A corrugated cable hose, 54.5 mm in diameter, leaves a ceiling carriage through the floor of a sheet-metal box. As the arm below swings, about 900 mm of it slides out and is drawn back. It needs a guide that turns it from level to straight down.

Datum: the floor's underside, with x along the hose's way out and z down.

- The hose arrives level at x = 0, its axis 25 mm above the datum.
- The floor has a slot for it, 62 mm wide, from x = -12 to 125.
- Two M5 nuts are fixed in the floor at x = 71, 42 mm either side.
- The cables inside want a bend radius of at least 100 mm.
- A spring draws the hose back with 60 N.
- Below the mouth the hose swings to all sides, and must not chafe.
- It hangs in view in a treatment room. Make 200 a year.

The guide is a quarter bend of 120 mm radius, above the 100 mm that the cables want. Its 58 mm bore gives the hose 1.75 mm of play all round, so the ribs can slide. The part of the bend that would stand inside the box is left off, as the hose runs free there.

A closed, curved bore would need a complicated core in a mould. At 200 a year it is printed in ASA, standing on its flange, then filled and painted because it is in view. A straight 68 mm column round the outlet backs the bend and grows directly from the flange.

The 6 mm flange covers all but the first 6 mm of the slot and takes two M5 screws. With the hose pulled at 60 N on both sides of the bend, they hold about 85 N.

The hose's underside arrives 2.25 mm below the datum, and the flange begins 6 mm ahead of the bend. Left whole up to the datum there, it would stand in the hose's way, a step of 4 mm above the bore on which the ribs catch. So the 58 mm bore runs on level through this strip to x = -6, with its edge rounded to 1 mm; that leaves 2 mm of flange under it.

The mouth, 109 mm below the floor, thickens to a 74 mm collar. Its inner edge is rounded to 6 mm, so the hose doesn't chafe when it swings.

CAD program (CadQuery, mm):

```python
"""Hose outlet. The bend under the box through which the cable hose slides; z runs down from the box's floor."""

import cadquery as cq

CLEAR = {3: 3.4, 4: 4.5, 5: 5.5, 6: 6.6, 8: 9, 10: 11, 12: 13.5}
BOX_Z = (1460, 1522)
BUSHING_Z = 1485
OUTLET_R = 120
OUTLET_SCREWS = [(-42, 71), (42, 71)]
ELBOW_D = 66


def elbow(d):
    """A quarter bend of diameter d, from the outlet's mouth up to the level run."""
    return (
        cq.Workplane("XY", origin=(0, 0, drop))
        .moveTo(OUTLET_R, 0)
        .circle(d / 2)
        .revolve(90, (0, 0, 0), (0, 1, 0))
    )


drop, middle = OUTLET_R - BUSHING_Z + BOX_Z[0], OUTLET_SCREWS[0][1]

flange = (
    cq.Workplane("XY")
    .center(middle, 0)
    .rect(2 * middle + 12, 102)
    .extrude(6)
    .edges("|Z")
    .fillet(25)
)
sleeve = cq.Workplane("XY").center(OUTLET_R, 0).circle((ELBOW_D + 2) / 2).extrude(drop)
above = cq.Workplane("XY", origin=(-20, -60, -100)).box(220, 120, 100, centered=False)

# the bore runs on level through the flange's edge, where the ribs would catch
level_bore = (
    cq.Workplane("YZ", origin=(0, 0, drop - OUTLET_R))
    .circle((ELBOW_D - 8) / 2)
    .extrude(-7)
)

outlet = (
    flange.union(sleeve)
    .union(elbow(ELBOW_D))
    .cut(elbow(ELBOW_D - 8))
    .cut(above)
    .cut(level_bore)
)
outlet = outlet.edges("%CIRCLE").edges("<X").fillet(1)

collar = (
    cq.Workplane("XZ")
    .polyline([(29, 0), (34, 0), (37, 6), (37, 14), (29, 14)])
    .close()
    .revolve(360, (0, 0, 0), (0, 1, 0))
)
collar = collar.edges("%CIRCLE").edges(">>Z[1]").fillet(4)
collar = collar.faces(">Z").edges(cq.selectors.RadiusNthSelector(0)).fillet(6)
collar = collar.faces(">Z").edges(cq.selectors.RadiusNthSelector(-1)).fillet(1)
outlet = outlet.union(collar.translate((OUTLET_R, 0, drop)))

screws = (
    cq.Workplane("XY")
    .pushPoints([(y, x) for x, y in OUTLET_SCREWS])
    .circle(CLEAR[5] / 2)
    .extrude(6)
)

result = outlet.cut(screws)
```
